One end of a busway plug is held to the busway by two clamps, and this bracket carries them. Measure x from the busway's centreline, y outward from the plug's end wall and height from the busway's front. That front is flat, 240 wide, and runs on under the bracket. The end wall is only 1.5 thick, with its lower edge at height 0, and mustn't be bent by the clamps.

Each clamp is a hook, 32 wide along y and 29 long, that reaches behind the busway's edge. It hangs on an M6 bolt at x ±118, y 22, which reaches 20 below its head and pulls with 2 kN. The bolt mustn't touch the busway. Before tightening, each clamp slides out to x ±131 to pass the housing, and it mustn't spin with its bolt. Dry indoor use, 1,200 a year.

With a plain angle on the wall, each clamp would bend the wall with 2,000 N x 22 mm = 44 N m. This bracket is a channel instead. Both its legs stand on the busway, one on each side of the bolts, so the pull goes straight down into the busway's front.

It is laser cut and bent from 3 mm DC01 steel, then spot welded to the wall and powder coated with it.

- **Depth, 44 mm:** this puts the bolts midway between the legs. The 38 mm inside leaves 3 mm on each side of a clamp, so its corners meet a leg before it can spin.
- **Height, 22 mm:** the bolt's end stays 2 mm clear of the busway.
- **Slots:** they are 6.6 mm wide and let the bolts move 13 mm, from x 118 to 131.
- **Length, 276 mm:** 3.7 mm of metal remains beyond each slot.

The part in build123d (millimetres):

```python
"""Clamp bracket. A channel that stands on the busway with both legs, so that the clamps' pull doesn't bend the end wall.

Here z = 0 is the bracket's top, at height 22; the busway's front is at z = -22.
"""

from math import radians, tan
from build123d import *

PLATE = 3
M6_CLEAR = 6.6
BACK = 50  # the busway's front (height 0) in the whole plug's coordinates
BUSWAY_W = 240
BUSWAY_T = 2
SHELF = BACK + 22
SHELF_L = 276
CLAMP_X = BUSWAY_W / 2 - BUSWAY_T
CLAMP_OUT = 22
CLAMP_SLIDE = 13


def bent(plane, points, t, start, end, r=None):
    """A strip bent along a centre line in a plane, from start to end across it; inside radius r, or t."""
    path = [Vector(p) for p in points]
    ways = [(b - a).normalized() for a, b in zip(path, path[1:])]
    with BuildPart() as strip:
        with BuildSketch(plane.offset(start)):
            for side in (Side.LEFT, Side.RIGHT):
                with BuildLine():
                    at = path[0]
                    for corner, before, after in zip(path[1:], ways, ways[1:]):
                        setback = ((r or t) + t / 2) * tan(radians(before.get_angle(after)) / 2)
                        Line(at, corner - before * setback)
                        at = corner + after * setback
                        TangentArc(corner - before * setback, at, tangent=before)
                    Line(at, path[-1])
                    offset(amount=t / 2, side=side)
                make_face()
        extrude(amount=end - start, dir=plane.z_dir)
    return strip.part


m, low, far = PLATE / 2, BACK - SHELF, 2 * CLAMP_OUT - PLATE / 2
with BuildPart() as bracket:
    add(bent(Plane.YZ, [(m, low), (m, -m), (far, -m), (far, low)], PLATE, -SHELF_L / 2, SHELF_L / 2))
    with BuildSketch(), Locations((0, CLAMP_OUT)), GridLocations(2 * CLAMP_X + CLAMP_SLIDE, 0, 2, 1):
        SlotCenterToCenter(CLAMP_SLIDE, M6_CLEAR)
    extrude(amount=-PLATE, mode=Mode.SUBTRACT)

result = bracket.part
```
